The glossy black top of a game controller is held by six screws, and this part hides one of them. Each screw head is 5.5 mm across and lies 0.1 mm below the surface in a round recess 6.2 mm wide; hands brush over the place in play, and a repairer must still be able to reach the screw. With six to a controller, 180,000 are needed a year.

The part only has to cover a 6.2 mm recess and stay put under a passing hand. A disc 7.5 mm across laps the rim by 0.65 mm all round, which is the land that the adhesive holds on. The screw head lies below the surface, so the disc bridges it flat.

I take black self-adhesive PET film 0.1 mm thick. It is thin enough for the edge to be hardly felt, and it can be peeled off for a repair and replaced. A moulded plug would need a recess with a grip for it and would be harder to get out.

The plain round outline suits a steel-rule die, which cuts many from a strip at a stroke. At 180,000 a year that is quick and cheap.

CAD program (OpenSCAD, mm):

```openscad
// Sticker.

$fn = 96;

sticker_d = 7.5;
sticker_t = 0.1;

cylinder(d = sticker_d, h = sticker_t);
```
